- Last wheel and output shaft of a servo: 1.27 N m, with 64 N sideways at the horn.
- Datum: underside of the lower bearing, z up.
- Both bearings 6 x 10 x 2.5. The lower runs on a fixed boss from below, so this part holds its outer ring; the upper sits on the shaft at z 7.3.
- Driven by 9 teeth, module 0.4, shift +0.4, at 10.2 centres, toothed to z 5.6; ratio 4.67. On that axis a 13.56 wheel turns from z 5.6 to 7.1.
- Housing wall at radius 8.8.
- Shaft O-ring from z 9.8 to 10.5; cover ends at 10.9.
- Horn: 25 teeth on 5.9, M3 screw, 3 mm of full spline.
- Sensor key 3 x 1.75, slit and springy, from z 2.9 to 5.8.
- Stop pin 1.5 x 5.8 at radius 6.4, standing 2 below the datum.
- 3,000 a year; our finest hob is module 0.3.

The spline's pitch is 0.74 mm, finer than a module 0.3 hob cuts. Its 25 grooves are plain 90-degree Vs, so a pointed 90-degree cutter mills them one by one on an indexed spindle. The part is therefore turned from 16MnCr5 bar, hobbed, milled, case-hardened, ground and nickel-plated. A mould for the blank would not pay at 3,000 a year: it would save only the spline's milling.

- 42 teeth, 5 mm wide and 17.28 over the tips, stay inside the housing.
- The lower bearing is pressed into a 9.992 recess in the wheel, which saves its height. A relief 0.4 deep clears its inner ring.
- The upper bearing slides on a 5.992 journal against a 6.6 collar. The collar passes the neighbouring wheel's tips by 0.12, so it cannot be larger.
- A 1.7 slot grips the 1.75 key without play.
- The stop pin's hole is 1.55, for retaining compound, since a press could split its hard, thin walls.
- The spline reaches z 15.1, with about 3.6 mm at full form. Round the M3 thread, the torque gives about 50 MPa of shear.

The part in FreeCAD (millimetres):

```python
"""Output gear. Gear, shaft and spline in one; z = 0 is the gear's underside."""

import math
import FreeCAD as App
import Part
from FreeCAD import Vector

EDGE = 0.2
PRESSURE_ANGLE, SHIFT = 20, 0.4
TOPPING = 0.1  # modules off the pinions' tips, for a land of 0.4 module
BACKLASH = 0.015  # off each tooth before hardening and plating; with the bores' play it gives under a degree at the output
OUTPUT_WHEEL = (0.4, 42, -SHIFT)
LEAD_IN = 0.15
OUTPUT_Z, OUTPUT_T, COLLAR_D, COLLAR_FILLET, UPPER_BEARING_Z = 16, 5, 6.6, 0.5, 23.3
BEARING_BORE, BEARING_D, BEARING_T = 6, 10, 2.5  # MR106
BEARING_GRIP = 0.008
JOURNAL_PLAY = 0.008
SPLINE_D, SPLINE_Z, SHAFT_TOP_Z, SPLINE_NOSE = 5.9, 26.7, 31.1, 0.45  # 25T servo horn spline
SPLINE_TEETH, SPLINE_DEPTH = 25, 0.3  # grooves of 90 degrees
HORN_THREAD, HORN_THREAD_L, HORN_DRILL, HORN_DRILL_L = 3, 5.5, 2.5, 7.5  # M3 horn screw, depth
RELIEF_D, RELIEF = 8.8, 0.4  # clears the lower bearing's inner ring
STOP_R = 6.4
STOP_PIN_IN = 3.8
STOP_PIN_HOLE = 1.55
SOCKET_L, SOCKET_W, SOCKET_DEPTH, SOCKET_LEAD_IN = 3.8, 1.7, 3.1, 0.3

UP, DOWN = Vector(0, 0, 1), Vector(0, 0, -1)


def polar(radius, angle):
    return Vector(radius * math.cos(math.radians(angle)), radius * math.sin(math.radians(angle)), 0)


def tip_d(gear):
    module, teeth, shift = gear
    return module * (teeth + 2 + 2 * shift - 2 * TOPPING * (shift > 0))


def gear_outline(gear):
    """Involute teeth, the first of them on +x."""
    module, teeth, shift = gear
    alpha = math.radians(PRESSURE_ANGLE)
    pitch, tip = module * teeth / 2, tip_d(gear) / 2
    base, root = pitch * math.cos(alpha), pitch + (shift - 1.25) * module
    thickness = module * (math.pi / 2 + 2 * shift * math.tan(alpha)) - BACKLASH

    def flank(radius, side, angle):
        roll = math.acos(min(base / radius, 1))
        half = thickness / (2 * pitch) + math.tan(alpha) - alpha - math.tan(roll) + roll
        return polar(radius, angle + side * math.degrees(half))

    foot = max(base, root)
    middle = (foot + tip) / 2
    edges = []
    for k in range(teeth):
        angle = k * 360 / teeth
        if root < base:
            edges.append(Part.LineSegment(flank(root, -1, angle), flank(base, -1, angle)).toShape())
        edges.append(Part.Arc(flank(foot, -1, angle), flank(middle, -1, angle), flank(tip, -1, angle)).toShape())
        edges.append(Part.Arc(flank(tip, -1, angle), polar(tip, angle), flank(tip, 1, angle)).toShape())
        edges.append(Part.Arc(flank(tip, 1, angle), flank(middle, 1, angle), flank(foot, 1, angle)).toShape())
        if root < base:
            edges.append(Part.LineSegment(flank(base, 1, angle), flank(root, 1, angle)).toShape())
        edges.append(Part.Arc(flank(root, 1, angle), polar(root, angle + 180 / teeth), flank(root, -1, angle + 360 / teeth)).toShape())
    return Part.Face(Part.Wire(edges))


def rim(part, z):
    """The full circles around the shaft's axis at that height."""
    return [e for e in part.Edges if e.CenterOfMass.distanceToPoint(Vector(0, 0, z)) < 0.001]


def spline(length):
    """V grooves that run out at the foot, clear of the shaft seal."""
    tip, root = SPLINE_D / 2, SPLINE_D / 2 - SPLINE_DEPTH
    apex = Vector(root, 0, SPLINE_DEPTH)
    middle = Vector(tip + EDGE, 0, SPLINE_DEPTH)
    left = Vector(tip + EDGE, SPLINE_DEPTH + EDGE, SPLINE_DEPTH)
    right = Vector(tip + EDGE, -SPLINE_DEPTH - EDGE, SPLINE_DEPTH)
    run_out = Part.Face(Part.makePolygon([apex, middle, left, apex])).revolve(Vector(0, 0, SPLINE_DEPTH), Vector(-1, 0, 0), 180)
    groove = Part.Face(Part.makePolygon([apex, right, left, apex])).extrude(Vector(0, 0, length))
    groove = groove.fuse(run_out).removeSplitter()

    piece = Part.makeCylinder(tip, length)
    piece = piece.makeChamfer(SPLINE_NOSE, rim(piece, length))
    grooves = [groove.rotated(Vector(0, 0, 0), UP, (180 + k * 360) / SPLINE_TEETH) for k in range(SPLINE_TEETH)]
    return piece.cut(grooves).removeSplitter()


def countersunk_hole(radius, depth, mouth, direction):
    """Hole with a 90 degree lead-in at its mouth."""
    sink = radius + LEAD_IN
    return Part.makeCylinder(radius, depth, mouth, direction).fuse(Part.makeCone(sink, 0, sink, mouth, direction))


seat_z, spline_z, top = UPPER_BEARING_Z - OUTPUT_Z, SPLINE_Z - OUTPUT_Z, SHAFT_TOP_Z - OUTPUT_Z
gear = gear_outline(OUTPUT_WHEEL).extrude(Vector(0, 0, OUTPUT_T))
gear = gear.fuse(Part.makeCylinder(COLLAR_D / 2, seat_z - OUTPUT_T, Vector(0, 0, OUTPUT_T)))
gear = gear.makeFillet(COLLAR_FILLET, rim(gear, OUTPUT_T))

shaft = Part.makeCylinder((BEARING_BORE - JOURNAL_PLAY) / 2, spline_z - seat_z, Vector(0, 0, seat_z))
shaft = shaft.makeChamfer(LEAD_IN / 4, rim(shaft, spline_z))
gear = gear.fuse(shaft)
gear = gear.fuse(spline(top - spline_z).translated(Vector(0, 0, spline_z)))

gear = gear.cut(countersunk_hole(HORN_THREAD / 2, HORN_THREAD_L, Vector(0, 0, top), DOWN))
gear = gear.cut(Part.makeCylinder(HORN_DRILL / 2, HORN_DRILL_L, Vector(0, 0, top), DOWN))

# seat of the lower bearing, slot for the sensor's shaft and hole for the stop pin
gear = gear.cut(Part.makeCylinder((BEARING_D - BEARING_GRIP) / 2, BEARING_T))
gear = gear.cut(Part.makeCone(BEARING_D / 2 + 2 * LEAD_IN, BEARING_D / 2 - LEAD_IN, 3 * LEAD_IN))
gear = gear.cut(Part.makeCylinder(RELIEF_D / 2, BEARING_T + RELIEF))
gear = gear.cut(countersunk_hole(STOP_PIN_HOLE / 2, STOP_PIN_IN, Vector(STOP_R, 0, 0), UP))

floor_z = BEARING_T + RELIEF
x, y = (SOCKET_L - SOCKET_W) / 2, SOCKET_W / 2
socket = Part.Wire([
    Part.LineSegment(Vector(-x, -y, floor_z), Vector(x, -y, floor_z)).toShape(),
    Part.Arc(Vector(x, -y, floor_z), Vector(SOCKET_L / 2, 0, floor_z), Vector(x, y, floor_z)).toShape(),
    Part.LineSegment(Vector(x, y, floor_z), Vector(-x, y, floor_z)).toShape(),
    Part.Arc(Vector(-x, y, floor_z), Vector(-SOCKET_L / 2, 0, floor_z), Vector(-x, -y, floor_z)).toShape(),
])
gear = gear.cut(Part.Face(socket).extrude(Vector(0, 0, SOCKET_DEPTH)))
socket_edges = [e for e in gear.Edges if abs(e.CenterOfMass.z - floor_z) < 0.001 and e.Length < SOCKET_L]
gear = gear.makeChamfer(SOCKET_LEAD_IN, socket_edges)

result = gear
Part.show(result)
```
